This piece backs the end stops of a robot joint. Two per robot, 300 a year.

Datum: the joint's axis and the reducer's flange face. The flange has 24 M12 screws on a 304 circle, at 7.5° and every 15° from there; you may use those of one half. It is soft, 43 thick, and may be drilled. A round case of 284 rises through its middle.

Two crush tubes, 50 wide, 30 high, wall 4, lie along tangents. For each, draw the radius at 67.5° either side of your half's middle. The tube's axis crosses it squarely at 193 from the joint's axis and 30 above the flange. The tube starts 50 short of that radius, on the middle's side, and points away from the middle. Two M6 screws, at 17.5 and 7.5 from its centre in opposite corners, hold it.

A crash loads one tube with 95 kN. The moving arm passes 50 above the flange, and 40 inside radius 153. Its lugs, all outside radius 165, sweep 15 above the flange outside the tubes' seats.

A crash turns the block round the joint: 95 kN at 193 mm is 121 kN at the screw circle. I don't leave that to friction. Six 12 mm dowels sit between the screws, in holes reamed through the block into the flange. Those nearest the load carry most, about 36 kN each: 320 MPa in shear, and 250 MPa on the block.

The block is a half ring of S355, flame-cut from thick plate and milled from both sides. One piece ties both seats to all the screws without a weld. Its foot is 12 mm thick, so twelve longer M12 screws hold block and reducer together, their heads well below the arm. The inner arc of 284.4 clears the case.

Outside radius 163 the rim rises to 45 mm and ends in two upright seats, flush with the tubes' tops. The tube's 576 mm² press there with 165 MPa. Beyond the seats the metal is cut down to 12 mm, so the lugs pass 3 mm above it.

The part in FreeCAD (millimetres):

```python
"""Stop block."""

import math
import FreeCAD as App
import Part
from FreeCAD import Vector

PITCH = {3: 0.5, 4: 0.7, 5: 0.8, 6: 1, 8: 1.25, 10: 1.5, 12: 1.75, 16: 2, 20: 2.5}
CLEAR = {3: 3.4, 4: 4.5, 5: 5.5, 6: 6.6, 8: 9, 10: 11, 12: 13.5, 16: 17.5, 20: 22}
TAP_RUNOUT = 3  # pitches of drilled hole under a blind thread
CLOSE = 0.02
ORIGIN = Vector(0, 0, 0)
X_AXIS = Vector(1, 0, 0)
Z_AXIS = Vector(0, 0, 1)


def polar(radius, angle):
    return radius * math.cos(math.radians(angle)), radius * math.sin(math.radians(angle))


def ring(circle, count):
    return tuple(polar(circle / 2, (k + 0.5) * 360 / count) for k in range(count))


def holes(z, points, thread, depth):
    """Clearance holes; the screw heads bear on the place."""
    return [Part.makeCylinder(CLEAR[thread] / 2, depth, Vector(x, y, z - depth)) for x, y in points]


def taps(place, points, thread, depth):
    cuts = []
    drilled = depth + TAP_RUNOUT * PITCH[thread]
    for x, y in points:
        cuts.append(Part.makeCylinder(thread / 2, depth, Vector(x, y, -depth)))
        cuts.append(Part.makeCylinder(round(thread - PITCH[thread], 1) / 2, drilled, Vector(x, y, -drilled)))
    return [c.transformed(place.toMatrix()) for c in cuts]


def machine(shape, *cuts):
    """Takes the cuts out of the part that is being built."""
    for cut in cuts:
        shape = shape.cut(cut)
    return shape


MAIN_PILOT, MAIN_CIRCLE, MAIN_COUNT, MAIN_SCREW = 284, 304, 24, 12

STOP_SPREAD = 67.5
STOP_REACH, STOP_SEAT, STOP_FOOT, STOP_H, STOP_RIM, STOP_X, STOP_TOE = 193, -50, (163, 12), 45, 226, (8, 168), 180  # seat: along the tangent; foot: radius, thickness
CRUSH_TUBE = (50, 30, 65)
STOP_DOWEL = (12, 36)
STOP_SEATS = [
    App.Placement(ORIGIN, App.Rotation(Z_AXIS, s * STOP_SPREAD))
    * App.Placement(Vector(STOP_REACH, s * STOP_SEAT, STOP_H - CRUSH_TUBE[1] / 2), App.Rotation(X_AXIS, -90 * s))
    for s in (1, -1)
]
STOP_HOLES = holes(STOP_FOOT[1], [p for p in ring(MAIN_CIRCLE, MAIN_COUNT) if p[0] > 0], MAIN_SCREW, STOP_FOOT[1])

# reamed under, and on into the flange once the ring is screwed down: the dowels are 0.03 tight
STOP_PINS = []
pin_radius, pin_lead = (STOP_DOWEL[0] - CLOSE) / 2, 0.5
for s in (-1, 1):
    for a in (45, 60, 75):
        at = Vector(*polar(MAIN_CIRCLE / 2, s * a), 0)
        STOP_PINS.append(Part.makeCylinder(pin_radius, STOP_FOOT[1], at))
        STOP_PINS.append(Part.makeCone(pin_radius + pin_lead, pin_radius, pin_lead, at))

# the seams are turned to -x, clear of the block
step_depth = STOP_H - STOP_FOOT[1]
STOP_STEP = Part.makeCylinder(STOP_FOOT[0], step_depth, Vector(0, 0, STOP_FOOT[1])).rotated(ORIGIN, Z_AXIS, 180)
STOP_ARC = Part.makeCylinder((MAIN_PILOT + 0.4) / 2, STOP_FOOT[1]).rotated(ORIGIN, Z_AXIS, 180)
STOP_LEDGES = [
    Part.makeBox(
        130, 124, step_depth,
        Vector(STOP_REACH - 8 - 130 / 2, s * (STOP_SEAT + 62) - 124 / 2, STOP_FOOT[1]),
    ).rotated(ORIGIN, Z_AXIS, s * STOP_SPREAD)
    for s in (1, -1)
]
BUFFER_HOLES = ((-17.5, -7.5), (17.5, 7.5))  # the screws stand in two corners of the tube, and centre it
STOP_TAPS = [cut for at in STOP_SEATS for cut in taps(at, BUFFER_HOLES, 6, 14)]


def stop_outline():
    (near, far), corner = STOP_X, polar(STOP_RIM, STOP_SPREAD - 10)
    heel = far, math.sqrt(STOP_RIM ** 2 - far ** 2)
    middle = polar(STOP_RIM, (STOP_SPREAD - 10 + math.degrees(math.acos(far / STOP_RIM))) / 2)
    sides = Part.makePolygon([
        Vector(corner[0], corner[1], 0),
        Vector(near, STOP_TOE, 0),
        Vector(near, -STOP_TOE, 0),
        Vector(corner[0], -corner[1], 0),
    ])
    lower = Part.Arc(
        Vector(corner[0], -corner[1], 0), Vector(middle[0], -middle[1], 0), Vector(heel[0], -heel[1], 0)
    ).toShape()
    back = Part.LineSegment(Vector(heel[0], -heel[1], 0), Vector(heel[0], heel[1], 0)).toShape()
    upper = Part.Arc(
        Vector(heel[0], heel[1], 0), Vector(middle[0], middle[1], 0), Vector(corner[0], corner[1], 0)
    ).toShape()
    return Part.Face(Part.Wire(sides.Edges + [lower, back, upper]))


part = stop_outline().extrude(Vector(0, 0, STOP_H))
part = machine(part, STOP_STEP, STOP_ARC, *STOP_LEDGES).removeSplitter()
part = machine(part, *STOP_HOLES, *STOP_PINS, *STOP_TAPS)

result = part.removeSplitter()
Part.show(result)
```
